- Ties the two sides of a robot's upper arm together and encloses two motors.
- Datum: the shoulder axis y, with the elbow axis at z = 230; x toward the inside of the bend.
- One side is a casting with its face at y = 36; the other a 5 mm plate with its face at y = −42, which is held by the arm's support bearings.
- A standoff for a cover is screwed into the plate at (9, 126) in x and z; its M3 stud ends level with the plate's inner face.
- Both motors are 40 mm square with cut corners, 44.7 across, and run through both faces. Their axes lie at (−3.9, 89.8) and (−39.5, 118.4) in x and z.
- Keep clear of the shoulder, radius 56 about its axis, and of its neck, whose front lies along the line from (19, 63.8) to (62.3, 91.1) when the arm leans fully forward, 3° into its stop, and whose back lies along that from (−39.1, 61.5) to (−61.5, 87.5), at y = −24, when it leans as far back; of the elbow, above z = 160; and of the folded forearm, radius 65 about the line from (47, 247) to (106, 85).
- Load: up to 1.4 kN in the plate's plane at the shoulder bearing.
- Indoors, warm from the motors. 1,500 a year.

The load twists this part, because the bearing lies some 100 mm from its middle: 1.4 kN x 0.1 m = 140 N m. A closed tube resists that best, so the housing is a tube open at both ends, which also lets the motors pass.

I cast it in A356 with 3.2 mm walls and 1.2° of draft, and mill both ends to 78 mm. Its outline wraps the motors and slopes at the front, nearly 8 mm clear of the folded forearm. The lower front corner must not grow: it passes the shoulder's neck by some 2 mm at the end of the arm's travel, and by only 0.5 mm with the stop's buffer squeezed. The lower back corner does not pass: with the arm leaning back and the buffer squeezed, the neck comes within 41.4 mm of (−21, 104) at y = −24, where the housing's radius is 43.2 − 61.5 x tan 1.2° = 41.9 mm. They overlap by 0.5 mm, so 1 mm must come off the back of the neck.

One motor sits so near the wall that a 47 mm recess is milled for it, 34 deep. That leaves only about 1 mm of wall at the rim. With some 6,000 mm² enclosed at that end, the shear there is 140,000 / (2 x 6,000 x 1) = 12 MPa, which is low.

Inner ribs carry threads at both ends and two dowel holes toward the casting. Three more bolts go through a 5 mm flange at the back, beside a thread for jacking the housing off its dowels.

The part in OpenSCAD (millimetres):

```openscad
// Motor housing.

$fn = 180;
eps = 0.01;

UPPER_ARM = 230;
DRAFT = 1.2;  // degrees, castings and mouldings
STOCK = 1.5;
PLAY = 0.02;  // added to the diameter of the dowel holes
PITCH = [[3, 0.5], [4, 0.7]];
CLEAR = 4.5;  // for M4
DOWEL = 4;
J3_BELT = [44, 36, 119];  // teeth: driven, driver, belt
BELT_PITCH = 3;

function pitch_radius(teeth) = teeth * BELT_PITCH / (2 * PI);

function centre_distance(belt, c = 50, rounds = 20) =
    rounds == 0 ? c :
    let (step = pitch_radius(belt[0]) - pitch_radius(belt[1]),
         a = asin(step / c),
         free = (belt[2] - (belt[0] + belt[1]) / 2) * BELT_PITCH)
    centre_distance(belt, (free - 2 * a * PI / 180 * step) / (2 * cos(a)), rounds - 1);

function polar(r, degrees, centre = [0, 0]) =
    [centre[0] + r * cos(degrees), centre[1] + r * sin(degrees)];

// An outline is a list of circles [u, v, radius], anticlockwise, joined by tangents.
function oblong(u0, u1, v0, v1, r) =
    [[u1 - r, v0 + r, r], [u1 - r, v1 - r, r], [u0 + r, v1 - r, r], [u0 + r, v0 + r, r]];

J3_AT = [0, UPPER_ARM];
CHEEK_IN = 36;
J3_BELT_WAY = 250.5;
J3_MOTOR = polar(centre_distance(J3_BELT), J3_BELT_WAY, J3_AT);
CAN = [[11, 80, 18], [-5.5, 140.5, 13], [-53.2, 131, 14], [-21, 104, 43.2]];  // its front clears the folded forearm at any roll
CAN_WALL = 3.2;
CAN_BOLTS = [[-56, 149.5], [-42, 152], [-28, 154.5]];
CAN_FLANGE = 5;
CAN_JACK = [[-49, 151.5]];  // a screw in this thread lifts the housing off its dowels
CAN_SCREWS = [[-32, 70], [-9, 146]];
CAN_DOWELS = [[-53, 88], [6.5, 119]];
CAN_RIBS = [252, 100, 207, 20];
FLAP_IN = -42;
FLAP_SCREWS = [[-14, 182], [9, 126], [-46, 81], [32, 68]];
STUD_RELIEF = [polar(-0.8, CAN_RIBS[3], FLAP_SCREWS[1])];  // a notch inside the rim, at the end of the standoff's stud in the plate

CAN_FAR = CHEEK_IN + STOCK;
CAN_NEAR = FLAP_IN - STOCK;
DRILL_POINT = tan(20);  // of a 140 degree drill, for each mm of radius

// The points of an outline: an arc on each circle, from tangent to tangent.
function outline(circles, inset = 0) =
    let (n = len(circles),
         normals = [for (k = [0 : n - 1])
             let (d = circles[(k + 1) % n] - circles[k])
             atan2(d[1], d[0]) - acos(-d[2] / norm([d[0], d[1]]))])
    [for (k = [0 : n - 1])
        let (first = normals[(k + n - 1) % n],
             sweep = ((normals[k] - first) % 360 + 360) % 360,
             steps = ceil(sweep * $fn / 360))
        for (i = [0 : steps])
            polar(circles[k][2] - inset, first + sweep * i / steps, circles[k])];

// Extrudes an outline in x and z along y from start to end, narrowing by the draft.
module pad(circles, start, end, inset = 0, taper = DRAFT) {
    n = len(outline(circles));
    points = [for (y = [max(start, end), min(start, end)])
        for (p = outline(circles, inset + abs(y - start) * tan(taper)))
            [p[0], y, p[1]]];
    polyhedron(points, concat(
        [[for (i = [0 : n - 1]) i]],
        [[for (i = [n - 1 : -1 : 0]) n + i]],
        [for (i = [0 : n - 1]) let (j = (i + 1) % n) [j, i, n + i, n + j]]
    ));
}

// Puts a tool that cuts down along -z on each spot of a face; side is 1 for +Y, -1 for -Y.
module on_face(side, level, spots)
    for (spot = spots)
        translate([spot[0], level, spot[1]])
            rotate([-90 * side, 0, 0])
                children();

// A flat face at `level`, inside an outline.
module faced(side, level, circles, stock = 4)
    pad(circles, level + side * stock, level, taper = 0);

module sunk(d, depth)
    translate([0, 0, -depth])
        cylinder(d = d, h = depth + eps);

module drilled(d, depth)
    rotate_extrude()
        polygon([[0, eps], [d / 2, eps], [d / 2, -depth], [0, -depth - DRILL_POINT * d / 2]]);

module reamed(d, depth) {
    sunk(d, depth);
    drilled(round((d - 0.2) * 10) / 10, depth + 0.8);
}

module tapped(m, depth) {
    pitch = lookup(m, PITCH);
    sunk(m, depth);
    drilled(m - pitch, depth + 2 * pitch);
}

module motor_housing_room() {
    spots = concat(CAN_SCREWS, CAN_DOWELS);
    difference() {
        pad(CAN, CAN_FAR, CAN_NEAR, inset = CAN_WALL);
        for (k = [0 : 3]) {  // ribs for the screws
            spot = spots[k];
            end = polar(12, CAN_RIBS[k], spot);
            pad([[spot[0], spot[1], 6], [end[0], end[1], 9]], CAN_NEAR - eps, CAN_FAR + eps);
        }
    }
}

module motor_housing_body() {
    pad(CAN, CAN_FAR, CAN_NEAR);
    pad([[CAN_BOLTS[2][0], CAN_BOLTS[2][1], 4.6], [CAN_BOLTS[0][0], CAN_BOLTS[0][1], 4.6],
         [-56, 140, 4.6], [-24, 145, 4.6]], CAN_FAR, CHEEK_IN - CAN_FLANGE);
}

module motor_housing_cuts() {
    // face on the cheek
    faced(1, CHEEK_IN, oblong(-100, 60, 30, 190, 26));
    // flange bolts
    on_face(1, CHEEK_IN, CAN_BOLTS) drilled(CLEAR, 6);
    // jacking thread
    on_face(1, CHEEK_IN, CAN_JACK) tapped(3, CAN_FLANGE + 1);
    // screws from the cheek
    on_face(1, CHEEK_IN, CAN_SCREWS) tapped(4, 13);
    // dowels
    on_face(1, CHEEK_IN, CAN_DOWELS) reamed(DOWEL + PLAY, 5);
    // face under the flap plate
    faced(-1, FLAP_IN, oblong(-100, 60, 30, 190, 26));
    // flap plate screws
    on_face(-1, FLAP_IN, concat(CAN_SCREWS, CAN_DOWELS)) tapped(4, 9);
    // room for the stud of a standoff
    on_face(-1, FLAP_IN, STUD_RELIEF) sunk(5, 1.5);
    // room for the J3 motor
    on_face(-1, FLAP_IN, [J3_MOTOR]) sunk(47, 34);
}

difference() {
    motor_housing_body();
    motor_housing_room();
    motor_housing_cuts();
}
```
